A tie rod on a robot vehicle ends in a ball joint, which has to be carried on the outer face of a suspension leg. Design the pin for it.

Datum is the leg's face. The leg is an aluminium tube with a 5.3 mm hole through its 3.2 mm wall. Behind the hole, from 3.4 mm below the face, a solid aluminium core has an M5 thread 25 mm long.

The joint's ball is 9 mm wide with a 6 mm bore, and its centre belongs 10 mm outside the face. The eye round it is 18 mm across and 6.75 mm wide, and tilts up to 4°. An M6 lock nut, 7 mm high, holds the ball on.

The rod pushes or pulls with 101 N along the face. The pin must stay tight when that nut is undone. It is exposed to damp and grit; 200 a year.

To stay tight while its nut is undone, the pin needs its own grip, so I turn it from 10 mm hexagon bar and leave a 3 mm hexagon for a spanner. Stainless 303 machines easily and stands damp.

An M5 end, 12 mm long, passes the wall and gets about 8 mm of thread in the core. The hexagon seats on the leg's face. The rod tips it with 101 × 10 = 1,010 N mm; over half the hexagon's width, 5 mm, 202 N of clamping resists that, and a tightened M5 gives many times more.

An 8 mm shoulder ends 5.5 mm from the face, which puts the middle of the 9 mm ball at 10 mm. The eye's near side is then 3.6 mm clear of the hexagon, while 4° of tilt needs 0.6 mm.

The M6 end reaches 23 mm. Ball and nut finish at 21.5 mm, so the thread shows beyond the nut.

CAD program (build123d, mm):

```python
"""Rod stud. M5 into the leg, M6 through the ball; z = 0 is the leg's face."""

from build123d import *

LEAD_IN = 0.8
BALL_W = 9
PIN_SPACER_D = 8
STUD_AF, STUD_HEX_L, STUD_OFF, STUD_IN, STUD_OUT = 10, 3, 10, 12, 8.5  # STUD_OFF: leg's face to the ball's centre
STUD_SEAT = STUD_OFF - BALL_W / 2
STUD_TIP = STUD_SEAT + BALL_W + STUD_OUT
UP = (Align.CENTER, Align.CENTER, Align.MIN)
DOWN = (Align.CENTER, Align.CENTER, Align.MAX)

with BuildPart() as pin:
    with BuildSketch():
        RegularPolygon(STUD_AF / 2, 6, major_radius=False)
    extrude(amount=STUD_HEX_L)
    Cylinder(PIN_SPACER_D / 2, STUD_SEAT, align=UP)
    Cylinder(3, STUD_TIP, align=UP)
    Cylinder(2.5, STUD_IN, align=DOWN)
    chamfer([e for k in (0, -1) for e in pin.edges().group_by(Axis.Z)[k]], LEAD_IN)

result = pin.part
```
